This nut draws a transformer's low-voltage terminal stem upward, and so clamps the porcelain bushing and its gaskets to the tank cover. The stem is threaded M48 x 3 and carries 2,887 A at 50 Hz. The nut bears on a loose metal cap, 80 mm across with a 48.5 mm bore, and pulls with 22 kN. A connection flag is screwed onto the same stem above it, its foot 24 mm over the cap. The place is outdoors and may reach 100 C. Fitters must be able to hold the nut with a flat spanner while the flag is turned. Yearly need: 600.

A steel ring round 2,887 A of alternating current would heat up, so the nut is brass, which is not magnetic. It is turned from hexagon bar and tinned against the weather.

The height is 22, which leaves 2 under the flag's foot, so that the flag never bears on the nut. Over that height, with half of it counted as thread root, 22 kN shears about 1,550 mm2, or 14 MPa.

Across flats it is 65. The corners then reach 75, inside the cap's 80, and the flats stand clear for a spanner. Both faces are chamfered at 30 degrees from a circle of 64, so either side can go down. The bearing ring between 49 and 64 presses on the cap with about 17 MPa. The thread's mouths have 0.5 chamfers.

The part in build123d (millimetres):

```python
"""LV stem nut."""

from math import radians, sqrt, tan
from types import SimpleNamespace
from build123d import *

EDGE = 1
LV = SimpleNamespace(stem=48, pitch=3, hole=90, foot=125, neck=100, height=109, cap=80, nut=65, nut_h=22, collar=76, palm=70,
                     sleeve=70, sleeve_h=88, flag=120, flag_h=128, flag_t=16, across=60, link=80, palm_ys=(-18, 18))


def turned(*profile):
    """A body of revolution about z from corners (r, z) or (r, z, fillet)."""
    with BuildPart() as part:
        with BuildSketch(Plane.XZ) as section:
            Polygon(*[p[:2] for p in profile], align=None)
            for r, z, radius in (p for p in profile if len(p) == 3):
                fillet(section.vertices().sort_by_distance((r, z, 0))[0], radius)
        revolve(axis=Axis.Z)
    return part.part


def hexagon(af, h, bore=0):
    with BuildPart() as part:
        with BuildSketch():
            RegularPolygon(af / 2, 6, major_radius=False)
            if bore:
                Circle(bore / 2, mode=Mode.SUBTRACT)
        extrude(amount=h)
    return part.part


b = LV

flat, corner, r = b.nut / 2 - 0.5, b.nut / sqrt(3) + 1, b.stem / 2
drop = (corner - flat) * tan(radians(30))
with BuildPart() as part:
    add(hexagon(b.nut, b.nut_h))
    add(turned((r + EDGE / 2, 0), (flat, 0), (corner, drop), (corner, b.nut_h - drop), (flat, b.nut_h), (r + EDGE / 2, b.nut_h),
               (r, b.nut_h - EDGE / 2), (r, EDGE / 2)), mode=Mode.INTERSECT)

result = part.part
```
